Three motor leads, each Ø2 and 6.5 mm apart in a row, leave an aluminium frame through a slot of 19 × 6 mm with round ends. The wall there is 5.4 mm thick in the middle and 6.2 mm at the slot's ends, with a flat face outside and a round bore inside. Liquid epoxy is later poured into the frame and must not run out through the slot or along the leads, and the leads must not chafe on the metal. The frame gets to about 100 °C. The part goes in from outside by hand, before the leads are drawn through it; 20,000 a year.

The bush has to be soft enough to seal by its own squeeze and to bear 100 °C for years. Moulded silicone does both.

The plug is 19.4 × 6.4 mm at the outside, 0.2 mm over the slot on every side, and it tapers by 1° towards its inner end. With a 0.3 mm chamfer there, it starts easily and tightens as it goes in. It is 6.1 mm long, so it fills the wall almost to the thick ends of the slot.

A flange 1 mm thick laps the slot by 1 mm all round. It stops the bush at the right depth and keeps it from being pushed through.

Three Ø2 holes at 6.5 mm match the leads. They are made to the leads' own size: the slot's squeeze closes them onto the insulation, while the leads can still be drawn through.

The part in build123d (millimetres):

```python
"""Lead bush."""

from build123d import *

PHASES = {"U": [[(30, -1), (0, 1)], [(180, -1), (210, 1)]],
          "V": [[(90, 1), (60, -1)], [(240, 1), (270, -1)]],
          "W": [[(150, -1), (120, 1)], [(300, -1), (330, 1)]]}
TERMINAL_PITCH = 6.5
LEAD_SLOT = (19, 6)
BUSH_T, BUSH_L, BUSH_GRIP = 1, 6.1, 0.4
PHASE_LEAD_D = 2

length, width = LEAD_SLOT
with BuildPart() as bush:
    with BuildSketch():
        SlotOverall(length + 2 * BUSH_T, width + 2 * BUSH_T)
    extrude(amount=BUSH_T, taper=1)
    with BuildSketch():
        SlotOverall(length + BUSH_GRIP, width + BUSH_GRIP)
    extrude(amount=-BUSH_L, taper=1)
    chamfer(bush.edges().group_by(Axis.Z)[0], 0.3)
    with GridLocations(TERMINAL_PITCH, 0, len(PHASES), 1):
        Hole(PHASE_LEAD_D / 2)

result = bush.part
```
